- Takes one of the hand knobs that hold down a boat's battery hatch, and stops the hatch at its right height.
- Deck: plastic, 4 mm thick, with a 12 mm hole; the part can be put in from below.
- Hatch: its underside must come to rest 3.3 mm above the deck.
- Knob: M6 stem, reaching 10 mm below the hatch's underside.
- Load: about 0.5 N m by hand, with the pull upward.
- No water may pass into the boat, knob in or out.
- Need: 240 a year.

The part is a thread, a stop and a watertight plug in one, so I turn it from C360 brass bar, which cuts cleanly and doesn't rust.

An 11.9 mm body fills the deck's hole with a thin bond line. A flange of 20 × 2 mm lies under the deck. The knob pulls it up against the sheet, so the bond isn't peeled. Its 201 mm² ring also holds the torque: 500 N mm / (201 mm² × 8 mm) is about 0.3 MPa.

The top stands 7.3 mm above the flange, which is 3.3 mm above the deck, and the hatch lands on it.

The M6 thread is 12 mm deep for a stem that enters 10 mm, so the knob can't bottom before the hatch is down. The drill stops at 15 mm in a body 20.3 mm long. The closed end keeps water out.

The model, in build123d:

```python
"""Blind nut. z = 0 is the deck's underside, against which the flange lies; the deck's top is at z = 4."""

from build123d import *

LEAD_IN = 0.5
DOWN = (Align.CENTER, Align.CENTER, Align.MAX)
DECK_T = 4
GASKET_GAP = 3.3
KNOB_THREAD = 6
SOCKET_D, SOCKET_FLANGE, SOCKET_FLANGE_T, SOCKET_DEPTH, SOCKET_THREAD_L = 12, 20, 2, 13, 12  # blind nuts


def tapped(d, depth, drilled, pitch):
    """The room of a blind tapped hole, from z = 0 down."""
    with BuildPart(mode=Mode.PRIVATE) as hole:
        Cylinder(d / 2, depth, align=DOWN)
        Cylinder((d - pitch) / 2, drilled, align=DOWN)
    return hole.part


top = DECK_T + GASKET_GAP
with BuildPart() as nut:
    with Locations((0, 0, top)):
        Cylinder(SOCKET_D / 2 - 0.05, top + SOCKET_DEPTH, align=DOWN)
    chamfer(nut.edges().filter_by(GeomType.CIRCLE), LEAD_IN)
    Cylinder(SOCKET_FLANGE / 2, SOCKET_FLANGE_T, align=DOWN)
    add(Pos(0, 0, top) * tapped(KNOB_THREAD, SOCKET_THREAD_L, SOCKET_THREAD_L + 3, 1), mode=Mode.SUBTRACT)

result = nut.part
```
